- Job: the upright plate on one side of a powered wheelchair's frame; it ties wheel drive, swinging gear and frame tubes together.
- Datum: ground below the wheel axle; (rearward, up) in mm.
- Wheel drive at (0, 300): 100 mm boss; 90 mm gearmotor passing through at (16, 399); four M8 bolts at ±59, ±41 and two 8 mm dowels at ±72, on axes turned 9°, rear end low.
- Pivot-shaft boss: 44 mm spigot at (200, 200), up to 5.9 kN.
- Cross tube: 32 mm at (-128, 378). Rear-arm pivot: 20 mm spigot at (300, 266).
- Motor driver to be cooled: four M4 screws, 92 × 58 about (142, 288).
- Steel frame tubes, 25 mm, lie against the inner face.
- A link pin's end sweeps 0.4 mm inside that face, 78 mm from the rear-arm pivot, from (248, 208) rearward.
- Pin holes at (-160, 318), further inboard, are reamed from outside on the finished frame.
- Outdoors; 100 a year.

The plate has to hold many positions in one plane, so I cut it from a single 6.35 mm sheet of S355 by laser. The steel welds to the tubes and conducts the driver's heat.

One opening, shaped like a belt round two circles, passes both the drive's boss and the gearmotor with 1 mm to spare. One dowel gets a reamed 8 mm hole. The other gets a slot 9 × 8.03 that points at the first, so the dowels turn the drive true without their spacing having to match. Both are cut in one set-up. The rear-arm pivot's hole is reamed too, to 20 mm H7: its spigot is only 0.04 mm smaller, and a laser doesn't hold that.

About 14 mm of plate stays round the shaft boss. At 5.9 kN its two sections shear at 5,900 / (2 × 14 × 6.35) = 33 MPa.

The lower edge steps in behind the boss, because the link pin would otherwise run along the plate with 0.4 mm to spare. The front window lets drill and reamer through to the pin holes. A second window lies behind the gearmotor. Outline and window edges are broken by 0.3 mm.

The part in CadQuery (millimetres):

```python
"""Side plate."""

import math
import cadquery as cq

TYRE_R = 300
AXLE = (0, TYRE_R)
SIDE_T = 6.35
ANCHOR_TUBE = (-128, 378)
ANCHOR_TUBE_D = 32
SIDE_OUTLINE = [(-298, 338), (-267, 430), (-150, 458), (128, 458), (176, 532), (205, 532), (240, 440), (248, 350), (330, 286), (326, 240),
                (236, 228), (236, 182),  # the rear link's pin swings into this corner
                (226, 166), (180, 162), (0, 196), (-105, 238)]  # the lower edge
SIDE_WINDOWS = [[(-243, 412), (-166, 430), (-166, 352), (-108, 335), (-108, 268), (-264, 346)],  # drill and reamer reach the pin holes here
                [(112, 354), (146, 405), (212, 405), (218, 358)]]
MODULE = 2
GEAR_TEETH = 80
PINION_TEETH = 20
CENTRES, MOTOR_LEAN = MODULE * (GEAR_TEETH + PINION_TEETH) / 2, 9
DRIVE_BOSS_D = 100
MOTOR_D = 90
MOUNT_BOLTS = [(x, y) for x in (-59, 59) for y in (-41, 41)]
MOUNT_DOWELS = [(-72, 0), (72, 0)]
DOWEL_SLOT = (1, 0.03)  # of each pair of dowels, one locates in a reamed hole and one clocks in a slot, so much longer and wider than it
DRIVER = (142, 288)
DRIVER_PITCH = (92, 58)
PIVOT = (200, 200)
BOSS_SPIGOT = 44
REAR_PIVOT = (300, 266)
REAR_SPIGOT = 20
EDGE_BREAK = 0.3  # on both faces, along the outline, the windows and the drive's opening
CLEAR = {3: 3.4, 4: 4.5, 5: 5.5, 6: 6.6, 8: 9, 10: 11, 12: 13}


def sin(degrees):
    return math.sin(math.radians(degrees))


def cos(degrees):
    return math.cos(math.radians(degrees))


def polar(r, degrees, start=(0, 0)):
    return (start[0] + r * cos(degrees), start[1] + r * sin(degrees))


def heading(a, b):
    return math.degrees(math.atan2(b[1] - a[1], b[0] - a[0]))


def outline(points, radius):
    """A closed polygon with rounded corners."""
    return cq.Workplane("XY").polyline(points).close().extrude(SIDE_T).edges("|Z").fillet(radius)


def belt(a, ra, b, rb):
    """Two circles and the straight flanks that join them."""
    way, spread = heading(a, b), math.degrees(math.acos((ra - rb) / math.dist(a, b)))
    return (
        cq.Workplane("XY")
        .moveTo(*polar(ra, way + spread, a))
        .threePointArc(polar(ra, way + 180, a), polar(ra, way - spread, a))
        .lineTo(*polar(rb, way - spread, b))
        .threePointArc(polar(rb, way, b), polar(rb, way + spread, b))
        .close()
        .extrude(SIDE_T)
    )


MOTOR = polar(CENTRES, 90 - MOTOR_LEAN, AXLE)


def from_drive(point):
    """A point of the drive plate in the side view."""
    return polar(point[1], 90 - MOTOR_LEAN, polar(point[0], -MOTOR_LEAN, AXLE))


def grid(middle, pitch):
    return [(middle[0] + i * pitch[0] / 2, middle[1] + j * pitch[1] / 2) for i in (-1, 1) for j in (-1, 1)]


def dowel_slot(d, at, turn=0):
    """It points at the other dowel, so that their distance is free."""
    return cq.Workplane("XY").center(*at).slot2D(d + DOWEL_SLOT[0], d + DOWEL_SLOT[1], turn).extrude(SIDE_T)


SIDE_DOWELS = [from_drive(p) for p in MOUNT_DOWELS]

plate = outline(SIDE_OUTLINE, 10)
for window in SIDE_WINDOWS:
    plate = plate.cut(outline(window, 10))
plate = plate.cut(belt(AXLE, DRIVE_BOSS_D / 2 + 1, MOTOR, MOTOR_D / 2 + 1))  # the gearmotor passes here
plate = plate.faces("|Z").edges().chamfer(EDGE_BREAK)

# the holes keep sharp edges
for places, d in (([from_drive(p) for p in MOUNT_BOLTS], CLEAR[8]), (SIDE_DOWELS[:1], 8),
                  ([PIVOT], BOSS_SPIGOT + 0.3), ([ANCHOR_TUBE], ANCHOR_TUBE_D + 0.4), (grid(DRIVER, DRIVER_PITCH), 4),
                  ([REAR_PIVOT], REAR_SPIGOT)):
    plate = plate.cut(cq.Workplane("XY").pushPoints(places).circle(d / 2).extrude(SIDE_T))

result = plate.cut(dowel_slot(8, SIDE_DOWELS[1], -MOTOR_LEAN))
```
